The spinning head of a resin printer hangs on its lift table by this piece. Take the spindle's centre line as x = 0 and the middle of the table's hole pattern as z = 0. The table has M5 threads at x -25, 0 and 25, z 12.5 and -12.5, and 3 mm dowel holes at x -28 and 28, z -25. In front, two side plates 8 mm thick butt against the piece, centred on x -38 and 38, from z -33.5 to 5.5, with M3 threads in their ends at z 0 and -28. A pull of 100 N acts downward at the spindle, 92.5 mm in front of the table. The head must come back square after removal. Build quantity is 20 a year.

The pull tips the head forward with 9.25 N m. Pivoting on the lower edge, the upper three M5 screws take 9250 / (3 x (46 + 21² / 46)) = 55 N each, so strength is no issue and flatness is what I need. I mill the piece from 6061 aluminium, 8 mm thick.

It is 84 mm wide where the side plates stand. The upper M5 screws lie above those plates, so the middle rises to z 19.5, 68 mm wide, to take their heads.

The M5 heads are sunk from the front, with 2.6 mm left under them. The M3 screws into the side plates come from behind and are sunk 3.3 mm, since the back has to lie flat on the table. Two pressed dowels bring the head back to the same place.

CAD program (CadQuery, mm):

```python
"""Head back."""

import cadquery as cq

CLEARANCE = {3: 3.4, 4: 4.5, 5: 5.5, 6: 6.6}
COUNTERBORE = {3: (6, 3.3), 4: (8, 4.4), 5: (9.5, 5.4), 6: (11, 6.5)}  # diameter and depth for ISO 4762 heads
PIN_PRESS = 2.98
LEAD_IN = 0.3
GRID = 25
HEAD_PINS = [(-28, -25), (28, -25)]
HEAD_W = 84
HEAD_TOP = 5.5
HEAD_BOTTOM = -33.5
BACK_T = 8
BACK_TOP = 19.5
SIDE_T = 8
HEAD_SCREWS = [(k * GRID, z) for k in (-1, 0, 1) for z in (-GRID / 2, GRID / 2)]
LEDGE_H = 11
SIDE_ZS = (HEAD_TOP - LEDGE_H / 2, HEAD_BOTTOM + LEDGE_H / 2)
FRONT = cq.Workplane("XZ", origin=(0, -BACK_T, 0))
BACK = cq.Workplane("ZX")  # local x is z, local y is x

SIDE_X = (HEAD_W - SIDE_T) / 2
SIDE_END_HOLES = [(x, z) for x in (-SIDE_X, SIDE_X) for z in SIDE_ZS]

half, inner = HEAD_W / 2, HEAD_W / 2 - SIDE_T
side = [(half, HEAD_BOTTOM), (half, HEAD_TOP), (inner, HEAD_TOP), (inner, BACK_TOP)]

back = (
    cq.Workplane("XZ")
    .polyline(side + [(-x, z) for x, z in side[::-1]])
    .close()
    .extrude(BACK_T)
)
back = back.edges(
    cq.selectors.BoxSelector(
        (-inner - 1, -BACK_T, HEAD_TOP - 1), (inner + 1, 0, HEAD_TOP + 1)
    )
).fillet(2.6)
back = back.edges("|Y and >Z").fillet(6)

back = (
    back.copyWorkplane(FRONT)
    .pushPoints(HEAD_SCREWS)
    .cboreHole(CLEARANCE[5], *COUNTERBORE[5])
)
back = (
    back.copyWorkplane(BACK)
    .pushPoints([(z, x) for x, z in SIDE_END_HOLES])
    .cboreHole(CLEARANCE[3], *COUNTERBORE[3])
)
back = (
    back.copyWorkplane(BACK)
    .pushPoints([(z, x) for x, z in HEAD_PINS])
    .cskHole(PIN_PRESS, PIN_PRESS + 2 * LEAD_IN, 90)
)

result = back
```
